Where cartons enter a roller conveyor, people stand close. A guard has to keep hands and clothing from getting under the first rollers.

- Datum: lower edge of the two side sheets, and the conveyor's infeed end. The sheets' inner faces are 504 mm apart.
- Each side sheet has two M4 clearance holes, 21 mm above its edge, 72 and 117 mm from the end. Screws come from outside.
- Welded blocks fill the first 10 mm behind the end, 34 mm inward from each side sheet. Outside them, a 3 mm end plate closes the end from the edge up. The rollers' undersides are 39 mm above the edge.
- Cover at least 240 mm below the edge, across the full width.
- It must come off for cleaning.
- Shins will meet it. 300 a year.

One sheet, bent round the end like a shallow tray on its side, covers front and corners together. It is 2 mm S235, laser cut and folded; it only has to stop a hand or a shin.

The front starts 18 mm behind the conveyor's end, so it clears the blocks by 8 mm. It stands 304 mm high: 33 mm go up between the side sheets, which leaves 6 mm under the rollers, and 271 mm hang below.

Alone, this would leave an 18 mm slot between the end plate and the front. A finger that comes up through it would reach the first roller after about 50 mm; ISO 13857 asks for 120 mm behind a slot this wide. Behind each block, the guard's slanted corner would leave a wider gap still, 38 mm along the side sheet. So a flat rim of the same sheet is welded round the outside of the front and corners, flush with the top. The rim is cut to stay 3 mm clear of the end plate, the blocks and the side sheets. Behind slots of up to 4 mm the standard asks for only 2 mm, and the rollers are 6 mm above.

The two front corners are cut off by bends at 45°, 30 mm each way. A shin then meets a blunt edge, and the folds stiffen the sheet. The sides run back 114 mm, past the second screw.

Two millimetres are too thin for an M4 thread, and nobody can hold a nut inside. So the four holes are 6.1 mm, for rivet nuts, and only four screws hold the guard. If it were 504 mm wide, as much as the gap, it could still jam when they are out, for paint on both takes up more. So it is 503 mm wide, with 0.5 mm of play on each side, and drops off.

CAD program (FreeCAD, mm):

```python
"""Infeed guard.

The origin is the middle of the front's lower edge, 18 mm behind the conveyor's end and 271 mm below the side sheets' edge.
x runs into the conveyor, and z up. CONVEYOR and INFEED give places in the whole cell, with z from the floor.
"""

import FreeCAD as App
import Part
from FreeCAD import Vector

EDGE_BREAK = 0.3  # on the cut edges of large sheets, plates and tubes, where a hand meets them
RIVET_NUT = {4: (6.1, 8), 5: (7.1, 9), 6: (9.1, 12), 8: (11.1, 14), 10: (13.1, 17), 12: (16.1, 20)}  # hole, and length as set
NUT_HOLE = {d: hole for d, (hole, _) in RIVET_NUT.items()}
CONVEYOR = dict(x=-1383, length=1170, half=255, inner=215, t=3, cross_t=10, screw_z=(852, 918))
INFEED = dict(x=(-1950, -1836), chamfer=30, z=(560, 864), t=2, rim_gap=3)  # a slot of up to 4 mm keeps fingers out
NEST_PLAY = 0.5  # on each side, where one folded and coated piece slides into another
Y = Vector(0, 1, 0)
Z = Vector(0, 0, 1)


def folded(path, t, height):
    """A bent sheet, upright on a path that turns left. The metal lies left of the path; inside radii are one thickness."""
    face = [Vector(x, y, 0) for x, y in path]
    lefts = [Z.cross((b - a).normalize()) for a, b in zip(face, face[1:])]
    back = [p + (a + b) * (t / (1 + a.dot(b))) for p, a, b in zip(face, [lefts[0], *lefts], [*lefts, lefts[-1]])]
    sheet = Part.Face(Part.makePolygon(face + back[::-1] + face[:1])).extrude(Z * height)
    for corners, radius in ((face[1:-1], 2 * t), (back[1:-1], t)):
        middles = [p + Z * (height / 2) for p in corners]
        bends = [e for e in sheet.Edges if any(e.CenterOfMass.distanceToPoint(m) < 0.01 for m in middles)]
        sheet = sheet.makeFillet(radius, bends)
    return sheet


t = INFEED["t"]
height = INFEED["z"][1] - INFEED["z"][0]
half, length = CONVEYOR["half"] - CONVEYOR["t"] - NEST_PLAY, INFEED["x"][1] - INFEED["x"][0]
side = [(length, half), (INFEED["chamfer"], half), (0, half - INFEED["chamfer"])]

# The rim keeps its gap to the end plate, the welded blocks and the side sheets
end, gap = CONVEYOR["x"] - CONVEYOR["length"] / 2 - INFEED["x"][0], INFEED["rim_gap"]
behind_block, beside_block = end + CONVEYOR["cross_t"] + gap, CONVEYOR["inner"] + CONVEYOR["t"] - gap
beside_sheet = CONVEYOR["half"] - CONVEYOR["t"] - gap
root = 0.7 * t  # the rim is drawn this far into the front, as welded
rim_side = [(root, half - INFEED["chamfer"]), (root + beside_sheet - half + INFEED["chamfer"], beside_sheet), (behind_block, beside_sheet),
            (behind_block, beside_block), (end + gap, beside_block)]
outline = [Vector(x, y, height - t) for x, y in rim_side + [(x, -y) for x, y in rim_side[::-1]]]
rim = Part.Face(Part.makePolygon(outline + outline[:1])).extrude(Z * t)
rim = rim.makeChamfer(EDGE_BREAK, [e for e in rim.Edges if abs(e.Vertexes[0].Z - e.Vertexes[1].Z) < 0.01])

guard = folded(side + [(x, -y) for x, y in side[::-1]], t, height)
for out in (-1, 1):
    for back in (15, 60):
        place = Vector(length - back, out * half, CONVEYOR["screw_z"][0] - INFEED["z"][0])
        guard = guard.cut(Part.makeCylinder(NUT_HOLE[4] / 2, t, place, Y * -out))

# The upper and lower outlines and the upright ends, but not the short edges across the thickness
cut_edges = [e for e in guard.Edges if abs(e.Length - t) > 0.01
             and (e.CenterOfMass.z < 0.01 or e.CenterOfMass.z > height - 0.01 or e.CenterOfMass.x > length - 0.01)]
guard = guard.makeChamfer(EDGE_BREAK, cut_edges)
guard = guard.fuse(rim).removeSplitter()  # welded on, flush with the top

result = guard
Part.show(result)
```
